Carries a robot's tilting wrist head and its two motors at the forearm's end. Datum: where tilt axis (x) and forearm axis (y, backward) cross.

- Forearm: face at y = 344.5 mm, 136 mm across, 96 mm spigot, eight M5 screws on a 120 mm circle, one 6 mm pin at x = 0, z = 56.
- Tilt reducer: face at x = 108, 118 mm across, twelve M5 threads on a 100 mm circle, one 6 mm pin on the same circle at y = 50, z = 0. A shaft housing with a 46 mm spigot enters from outside, seated at x = 125.
- Opposite support: ball bearing, 90 × 10 mm, x = −63 to −73.
- Motors: 60 mm square, 135 mm long, lying across at y = 223.4 and 155.8. Their sliding plates seat at x = 120.5 and −58.5; each drives a belt to the tilt axis on its own side.
- Load: 20 kg, 264 mm ahead of the tilt axis, and an 11 kg head.
- It must enter a 320 mm square opening with its belt covers on.
- Cables arrive along y. Splash and dust. 400 a year.

Motor room, belt chambers and cable way all join inside, so this is a hollow casting: A356, sand cast round a single core. That core is glued up from pieces, as the closed eye of the bridge in the neck would lock it in its box. At 400 a year a pattern costs far less than a metal die.

Each cheek is an oval dish that holds one belt, closed by a cover on six M4 screws. The outer faces lie at x = −87 and 153, so the fork is 240 mm wide and leaves 80 mm of the opening for covers and clearance. The motors overlap across the width, with 67.6 − 60 = 7.6 mm between their bodies; end to end they would not fit.

The motor room's top and bottom walls are 6 mm and the chamber floors 9 mm. Round the tilt axis the far wall thickens to 17 mm, as it carries the reducer on one side and the shaft housing on the other. Both tilt bores and the reducer's face are finished in one clamping, so the head turns true. A cast bridge in the neck takes the cable tie.

The model, in build123d:

```python
"""Fork."""

import math
from collections import namedtuple
from functools import cache
from build123d import *

FOREARM_REACH = 1109.5
DRAFT = 1.2
STOCK = 3
LEAD = 0.5
SLIP = 0.02
SEAL_LEAD = 1.5
SEAL_ANGLE = 30
SEAL_FLARE = SEAL_LEAD * math.tan(math.radians(SEAL_ANGLE))
LARGE_PIN, SMALL_PIN = 10, 6  # dowels
PIN_DEEP = {LARGE_PIN: 12, SMALL_PIN: 8}
PIN_FIT = 0.02
ZERO_WIDE, ZERO_DEEP = 6, 5  # a 6 mm gauge enters the slots on both sides of a joint at its zero
BRIDGE_HALF, BRIDGE_THICK, BRIDGE_BAR, BRIDGE_EYE = 17, 10, 8, (16, 10)  # cast bridges; the harness's ties pass through their closed eyes
Metric = namedtuple("Metric", "pitch core clear head key")
METRIC = {3: Metric(0.5, 2.5, 3.4, 5.5, 2.5), 4: Metric(0.7, 3.3, 4.5, 7, 3), 5: Metric(0.8, 4.2, 5.5, 8.5, 4), 6: Metric(1, 5, 6.6, 10, 5),
          8: Metric(1.25, 6.8, 9, 13, 6), 10: Metric(1.5, 8.5, 11, 16, 8), 12: Metric(1.75, 10.2, 13.5, 18, 10)}
PIPE = 9.73  # the 1/8 inch pipe thread
METRIC[PIPE] = Metric(0.907, 8.8, 10, PIPE, 5)
MIDDLE = [(0, 0)]


def polar(r, angle, about=(0, 0)):
    return about[0] + r * math.cos(math.radians(angle)), about[1] + r * math.sin(math.radians(angle))


def circle_of(r, count, first=0, about=(0, 0)):
    return [polar(r, first + 360 * k / count, about) for k in range(count)]


def corners(u, v, about=(0, 0), turn=0):
    return [polar(b * v, turn + 90, polar(a * u, turn, about)) for a, b in ((1, 1), (-1, 1), (-1, -1), (1, -1))]


def belt_centres(length, teeth_a, teeth_b):
    free, step = length - BELT_PITCH * (teeth_a + teeth_b) / 2, BELT_PITCH * (teeth_b - teeth_a) / math.pi
    return (free + math.sqrt(free ** 2 - 2 * step ** 2)) / 4


Servo = namedtuple("Servo", "frame pilot spigot bolt_r screw flange shaft shoulder reach stator brake length end_screw key")
SERVO_60 = Servo(60, 50, 3, 35, 5, 7, 14, 8, 30, 72, 108, 135, 5, 16)
WRIST_BUNDLE_R = 8
COLLAR_FRONT = 379
Wave = namedtuple("Wave", "flange_d body_d ring_d cup_d body flange ring screw case_screws ring_screws pins")
J5_WAVE = Wave(146, 104, 118, 84, 20, 20, 32, 5, circle_of(66, 12, 15), circle_of(50, 12, 15), circle_of(50, 1))  # size 32 strain-wave unit
BELT_PITCH = 5
MOTOR_TEETH = 30
WRIST_TEETH = 45
TOOTHED = 11.5
PULLEY_HUB = 2.5
J5_CENTRES = belt_centres(635, MOTOR_TEETH, WRIST_TEETH)
J6_CENTRES = belt_centres(500, MOTOR_TEETH, WRIST_TEETH)
MOTOR_PLATE = (102, 64, 5)
PLATE_SLOTS = (43, 12)
PULLEY_END = SERVO_60.reach + 0.5
FOREARM_LONG = 386
ROOT_ANGLES = [quarter + a for quarter in (0, 90, 180, 270) for a in (30, 60)]
NECK_SPIGOT = 96
NECK_R = 68
NECK_SCREWS = [polar(60, a) for a in ROOT_ANGLES]
NECK_PINS = [polar(56, 90)]
FORK_LONG = FOREARM_REACH - COLLAR_FRONT - FOREARM_LONG
CHEEK_R, LOBE_R, LOBE_Y, CHEEK_RIM = 82, 68, 226, 12
NEAR_CHEEK, FAR_CHEEK, NEAR_FLOOR, FAR_FLOOR = (-64, -87), (110, 153), -73, 119  # inner and outer faces
FORK_HALF, FORK_FRONT, FORK_BACK, CHEEK_BLEND = 56, 88, 284, 8
COVER_NOTCHES = (90, 180, 270, -90, 0, 90)
COVER_SCREWS = [polar(CHEEK_R - CHEEK_RIM / 2, a) for a in COVER_NOTCHES[:3]] + [polar(LOBE_R - CHEEK_RIM / 2, a, (LOBE_Y, 0)) for a in COVER_NOTCHES[3:]]
TILT_FACE = 76
CARTRIDGE_D = 46
CARTRIDGE_SEAT = 63
CARTRIDGE_END = 75
CARTRIDGE_SCREWS = circle_of(28.5, 4, 45)
J5_SEAT, J5_FACE, J5_RELIEF_R = 125, TILT_FACE + J5_WAVE.ring, 43  # seats of the shaft housing (the cartridge) and of the reducer on the far cheek
J5_MOTOR_SEAT = J5_SEAT - CARTRIDGE_SEAT + CARTRIDGE_END + PULLEY_HUB + TOOTHED - PULLEY_END
J6_MOTOR_SEAT = PULLEY_END - CARTRIDGE_END - PULLEY_HUB - TOOTHED
FORK_TIE = (0, 314, 0)  # on the forearm's axis
THIN_BEARING = (70, 90, 10)


def way(side):
    """The unit vector of a side such as "-Y"."""
    return Vector(*(float(side[-1] == axis) for axis in "XYZ")) * (-1 if side[0] == "-" else 1)


def point(axis, spot, level):
    """A spot is (y, z) across X, (x, z) across Y and (x, y) across Z; the level lies along the axis."""
    u, v = spot
    return Vector({"X": (level, u, v), "Y": (u, level, v), "Z": (u, v, level)}[axis[-1]])


def plane(axis, level=0):
    named = {"X": Plane.YZ, "Y": Plane.XZ, "Z": Plane.XY}[axis[-1]]
    return Plane(point(axis, (0, 0), level), named.x_dir, named.z_dir)


def disc(r, about=(0, 0)):
    return Face(Wire.make_circle(r)).moved(Pos(*about))


def outline(*points):
    """A face through corners (u, v), or (u, v, radius) where they are rounded."""
    edges, starts, ends = [], [], []
    for k, p in enumerate(points):
        here, before, after = Vector(p[:2]), Vector(points[k - 1][:2]), Vector(points[(k + 1) % len(points)][:2])
        a, b, r = (before - here).normalized(), (after - here).normalized(), p[2] if len(p) > 2 else 0
        half = math.radians(a.get_angle(b)) / 2
        starts.append(here + a * (r / math.tan(half)))
        ends.append(here + b * (r / math.tan(half)))
        edges.append([Edge.make_three_point_arc(starts[k], here + (a + b).normalized() * (r / math.sin(half) - r), ends[k])] if r else [])
    for k, end in enumerate(ends):
        if (end - starts[(k + 1) % len(ends)]).length > 1e-6:
            edges[k].append(Edge.make_line(end, starts[(k + 1) % len(ends)]))
    face = Face(Wire([edge for pair in edges for edge in pair]))
    return face if face.normal_at().Z > 0 else -face


def oblong(u0, u1, v0, v1, r=0):
    return outline((u0, v0, r), (u1, v0, r), (u1, v1, r), (u0, v1, r))


def tablet(wide, high, r=0, about=(0, 0), turn=0):
    return oblong(-wide / 2, wide / 2, -high / 2, high / 2, r).moved(Pos(*about) * Rot(0, 0, turn))


def oval(r0, r1, apart):
    """Two circles and their tangents; the second lies along +u."""
    a, far = math.degrees(math.acos((r0 - r1) / apart)), (apart, 0)
    return Face(Wire([Edge.make_three_point_arc(polar(r0, a), (-r0, 0), polar(r0, -a)), Edge.make_line(polar(r0, -a), polar(r1, -a, far)),
                      Edge.make_three_point_arc(polar(r1, -a, far), (apart + r1, 0), polar(r1, a, far)), Edge.make_line(polar(r1, a, far), polar(r0, a))]))


def edges_at(shape, axis, level):
    return [e for e in shape.edges() if all(abs((e @ t).dot(way(axis[-1])) - level) < 1e-3 for t in (0, 0.3, 1))]


def prism(face, axis, a, b, r_a=0, r_b=0, draft=0, behind=0):
    """The face extruded from level a to level b, narrowing by the draft, with the end edges rounded; it may start behind a."""
    start = a - math.copysign(behind, b - a)
    body = Solid.extrude(plane(axis, start) * face, way(axis[-1]) * (b - start))
    if draft:
        walls = [f for f in body.faces() if abs(f.normal_at().dot(way(axis))) < 0.5]
        body = body.draft(walls, Plane(point(axis, (0, 0), a), z_dir=way(axis[-1]) * (b - a)), draft)
    for level, r in ((a, r_a), (b, r_b)):
        if r:
            body = body.fillet(r, edges_at(body, axis, level))
    return body


def rods(axis, spots, d, a, b):
    return [Solid.make_cylinder(d / 2, abs(b - a), Plane(point(axis, spot, min(a, b)), z_dir=way(axis[-1]))) for spot in spots]


def turned(profile, axis="Z", spot=(0, 0)):
    """A body of revolution through corners (radius, level), or (radius, level, rounding)."""
    body = Solid.revolve(Plane.XZ * outline(*profile), 360, Axis.Z)
    return body.moved(Plane(point(axis, spot, 0), x_dir={"X": (0, 0, -1), "Y": (0, 0, -1), "Z": (1, 0, 0)}[axis], z_dir=way(axis)).location)


def blended(body, other, r):
    """Two bodies joined, with a fillet where they meet."""
    whole = body.fuse(other)
    return whole.fillet(r, [e for e in new_edges(body, other, combined=whole)])


def tie_bridge(at, along, side, bundle_r, high, back=BRIDGE_HALF):
    """A fin with a closed eye under a bundle that runs along it; the side is the one on which the bundle lies."""
    fin = oblong(-back, BRIDGE_HALF, -high, 0, 6).cut(tablet(*BRIDGE_EYE, 4, (0, -BRIDGE_BAR - BRIDGE_EYE[1] / 2))).face()
    return Plane(Vector(at) - way(side) * bundle_r, way(along), way(side)) * prism(fin, "Y", -BRIDGE_THICK / 2, BRIDGE_THICK / 2, 3, 3)


Seat = namedtuple("Seat", "name side level region band stock", defaults=(0, STOCK))  # a face; band: only so far in from the region's edge is there metal
Bore = namedtuple("Bore", "name side spots d top floor cored fit", defaults=(0, False))  # cored: the diameter that is open before; fit: it locates a piece, and has a lead-in; no depth: only that
SEALED = "sealed"  # a fit that an O-ring enters
Drilled = namedtuple("Drilled", "name side spots d top depth kind through place", defaults=("drill", True, None))  # kind: drill, tap, ream or sink (flat bottom); place: of a slanted hole


def tapped(name, side, spots, size, top, depth, through=False):
    return Drilled(name, side, spots, size, top, depth, "tap", through)


def pin_holes(name, side, spots, d, top, through=0, tight=False):
    return Drilled(f"{name} dowels", side, spots, d - PIN_FIT if tight else d + PIN_FIT, top, through or PIN_DEEP[d] + 0.5, "ream", bool(through))


def pilot(hole):
    """Diameter and full depth of the drill that goes ahead of a tap or reamer."""
    if hole.kind == "tap":
        return METRIC[hole.d].core, hole.depth + (0.5 if hole.through else 3 * METRIC[hole.d].pitch)
    if hole.kind == "ream":
        return round(hole.d - 0.2, 1), hole.depth + (0.5 if hole.through else 2)
    return hole.d, hole.depth + 0.5 * (hole.through and hole.kind == "drill")


def removed(cut):
    """The bodies that a machined feature takes away."""
    out = way(cut.side)
    sign = sum(out)
    if isinstance(cut, Seat):
        return [prism(cut.region, cut.side, cut.level, cut.level + sign * (cut.stock + 1))]
    r = cut.d / 2
    if isinstance(cut, Bore):
        lead, flare = (SEAL_LEAD, SEAL_FLARE) if cut.fit == SEALED else (LEAD, LEAD)
        deep, mouth = abs(cut.top - cut.floor), [(r, -lead), (r + flare * (1 + 0.2 / lead), 0.2)] if cut.fit else [(r, 0.2)]
        profile = [*([(0, -deep), (r, -deep)] if deep else [(0, -lead)]), *mouth, (0, 0.2)]
    else:
        core, deep = pilot(cut)
        end = [(0, -deep), (r, -deep)]
        if not cut.through and cut.kind != "sink":
            end = [(0, -deep - (0.3 if cut.kind == "drill" else 0.182) * core), (core / 2, -deep), *([(core / 2, -cut.depth), (r, -cut.depth)] if core < cut.d else [])]
        profile = [*end, (r, 0.2), (0, 0.2)]
    body = turned(profile)
    return [body.moved((getattr(cut, "place", None) or Pos()) * Plane(point(cut.side, spot, cut.top), z_dir=out).location) for spot in cut.spots]


def machine(cuts):
    """Takes the features out of the part that is being built: faces, then bores, then holes."""
    for kind in (Seat, Bore, Drilled):
        if bodies := [body for cut in cuts if isinstance(cut, kind) for body in removed(cut)]:
            add(bodies, mode=Mode.SUBTRACT)


def cheek_plan(inset=0):
    return oval(CHEEK_R - inset, LOBE_R - inset, LOBE_Y)


def cheek(inner, outer):
    """Its inner face is drafted up and down from the parting."""
    sign = math.copysign(1, outer)
    edge = inner + sign * 100 * math.tan(math.radians(DRAFT))
    wedge = prism(outline((inner, 0), (edge, 100), (outer + sign * STOCK, 100), (outer + sign * STOCK, -100), (edge, -100)), "Y", -100, 320)
    body = (prism(cheek_plan(), "X", inner - sign, outer + sign * 10) & wedge).solid()
    return body.fillet(7, [e for e in body.edges() if abs(e.center().X - inner) < 4 and e.bounding_box().size.Z > 1])


@cache
def fork_body():
    section = outline((FORK_FRONT, 0), (FORK_FRONT + 1, -FORK_HALF, 32), (FORK_BACK, -FORK_HALF, FORK_HALF), (FORK_BACK, FORK_HALF, FORK_HALF), (FORK_FRONT + 1, FORK_HALF, 32))
    neck = turned([(0, 235), (46, 235), (NECK_R + 1, 284, 50), (NECK_R + 1, FORK_LONG + STOCK), (0, FORK_LONG + STOCK)], "Y")
    with BuildPart() as body:
        add(blended(prism(section, "X", NEAR_CHEEK[0] - 16, FAR_CHEEK[0] + 6), neck, 8))
        add([cheek(*NEAR_CHEEK), cheek(*FAR_CHEEK)])
        for foot, keep in ((NEAR_CHEEK[0] - 2, Keep.TOP), (FAR_CHEEK[0] + 2, Keep.BOTTOM)):  # the body runs into each cheek with a blend
            wall = prism(tablet(400, 200, 0, (LOBE_Y, 0)), "X", foot, 2 * foot)
            add(blended(prism(section, "X", 0.8 * foot, 1.2 * foot), wall, CHEEK_BLEND).split(plane("X", foot - math.copysign(0.1, foot)), keep))
        pad = J5_FACE - STOCK
        add(rods("X", MIDDLE, J5_WAVE.ring_d + 4, pad - 1, FAR_FLOOR)[0] & prism(outline((pad, 0), (pad + 1.5, 70), (130, 70), (130, -70), (pad + 1.5, -70)), "Y", -70, 70))
    return body.part


@cache
def fork_core():  # motor room and belt chambers
    room = FORK_HALF - 6
    with BuildPart() as core:
        add(prism(cheek_plan(CHEEK_RIM), "X", NEAR_FLOOR, NEAR_CHEEK[1] - STOCK - 1, 3))
        add(prism(cheek_plan(CHEEK_RIM), "X", FAR_FLOOR, FAR_CHEEK[1] + STOCK + 1, 3))
        add(prism(disc(58), "X", FAR_FLOOR - 1, J5_SEAT + STOCK, draft=5), mode=Mode.SUBTRACT)
        add(turned([(0, J5_FACE - 5), (J5_RELIEF_R, J5_FACE - 5), (J5_RELIEF_R, J5_FACE + 2, 2), (CARTRIDGE_D / 2 - STOCK, J5_FACE + 2), (CARTRIDGE_D / 2 - STOCK, J5_SEAT + 5), (0, J5_SEAT + 5)], "X"))
        add(prism(tablet(100, 44, 8, (J5_CENTRES, 0)), "X", FAR_FLOOR - 1, J5_MOTOR_SEAT + 2), mode=Mode.SUBTRACT)
        add(prism(tablet(MOTOR_PLATE[0] + 8, MOTOR_PLATE[1] + 6, 16, (J6_CENTRES, 0)), "X", NEAR_FLOOR - 1, J6_MOTOR_SEAT - 2))
        add(prism(outline((FORK_FRONT + 8, -room, 28), (FORK_BACK - 7, -room, room), (FORK_BACK - 7, room, room), (FORK_FRONT + 8, room, 28)), "X", J6_MOTOR_SEAT + 10, FAR_CHEEK[0] - 2, 4, 4))
        add(prism(tablet(72, 84, 8, (J6_CENTRES, 0)), "X", NEAR_FLOOR - 1, 0))
        add(prism(tablet(72, 84, 14, (J5_CENTRES, 0)), "X", 0, FAR_FLOOR + 6))
        add(prism(tablet(46, 70, 14, (244, 0)), "X", NEAR_FLOOR - 1, 0))  # hand holes
        add(prism(tablet(56, 84, 14, (138, 0)), "X", 0, FAR_FLOOR + 1))
        add(turned([(0, 240), (40, 240), (NECK_R - 6, 288, 40), (NECK_R - 6, FORK_LONG - 22, 8), (NECK_SPIGOT / 2 - STOCK, FORK_LONG - 16, 3), (NECK_SPIGOT / 2 - STOCK, FORK_LONG + STOCK + 1),
                    (0, FORK_LONG + STOCK + 1)], "Y"))
        add(tie_bridge(FORK_TIE, "+Y", "+Z", WRIST_BUNDLE_R, NECK_R), mode=Mode.SUBTRACT)
    return core.part


def fork_cuts():
    return [
        Seat("cover face", "-X", NEAR_CHEEK[1], cheek_plan(-6), 22),
        Seat("J6 motor seat", "-X", J6_MOTOR_SEAT, tablet(MOTOR_PLATE[0] + 6, MOTOR_PLATE[1] + 4, 15, (J6_CENTRES, 0)), 22, 2),
        Bore("support bearing seat", "-X", MIDDLE, THIN_BEARING[1] + SLIP, NEAR_FLOOR, NEAR_CHEEK[0] + 1, 0, True),
        tapped("cover", "-X", COVER_SCREWS, 4, NEAR_CHEEK[1], 9),
        tapped("J6 motor plate", "-X", corners(*PLATE_SLOTS, (J6_CENTRES, 0)), 4, J6_MOTOR_SEAT, 10, True),
        Seat("cover face", "+X", FAR_CHEEK[1], cheek_plan(-6), 22),
        Seat("cartridge seat", "+X", J5_SEAT, disc(60)),
        Seat("J5 motor seat", "+X", J5_MOTOR_SEAT, tablet(102, 46, 8, (J5_CENTRES, 0)), 20, 2),
        Bore("cartridge bore", "+X", MIDDLE, CARTRIDGE_D, J5_SEAT, J5_FACE, CARTRIDGE_D - 2 * STOCK, SEALED),
        Drilled("reducer screws", "+X", J5_WAVE.ring_screws, METRIC[J5_WAVE.screw].clear, J5_SEAT, J5_SEAT - J5_FACE + STOCK),
        pin_holes("reducer", "+X", J5_WAVE.pins, SMALL_PIN, J5_SEAT, J5_SEAT - J5_FACE + STOCK),
        tapped("cartridge", "+X", CARTRIDGE_SCREWS, 4, J5_SEAT, 11),
        tapped("cover", "+X", COVER_SCREWS, 4, FAR_CHEEK[1], 9),
        tapped("J5 motor plate", "+X", corners(*PLATE_SLOTS, (J5_CENTRES, 0)), 4, J5_MOTOR_SEAT, 13, True),
        Seat("J5 zero slot", "-Z", ZERO_DEEP - CHEEK_R, tablet(26, ZERO_WIDE, 2.6, (FAR_CHEEK[0] + 8, 0)), 0, ZERO_DEEP),
        Seat("neck face", "+Y", FORK_LONG, disc(NECK_R + 5), 30),
        Bore("neck pilot", "+Y", MIDDLE, NECK_SPIGOT, FORK_LONG, FORK_LONG - 5, NECK_SPIGOT - 2 * STOCK, True),
        pin_holes("neck", "+Y", NECK_PINS, SMALL_PIN, FORK_LONG),
        tapped("neck", "+Y", NECK_SCREWS, 5, FORK_LONG, 11)]


with BuildPart() as fork:
    add(fork_body())
    add(fork_core(), mode=Mode.SUBTRACT)
    add(rods("X", MIDDLE, J5_WAVE.ring_d + 10, 100, J5_FACE), mode=Mode.SUBTRACT)  # face for the J5 reducer
    machine(fork_cuts())

result = fork.part
```
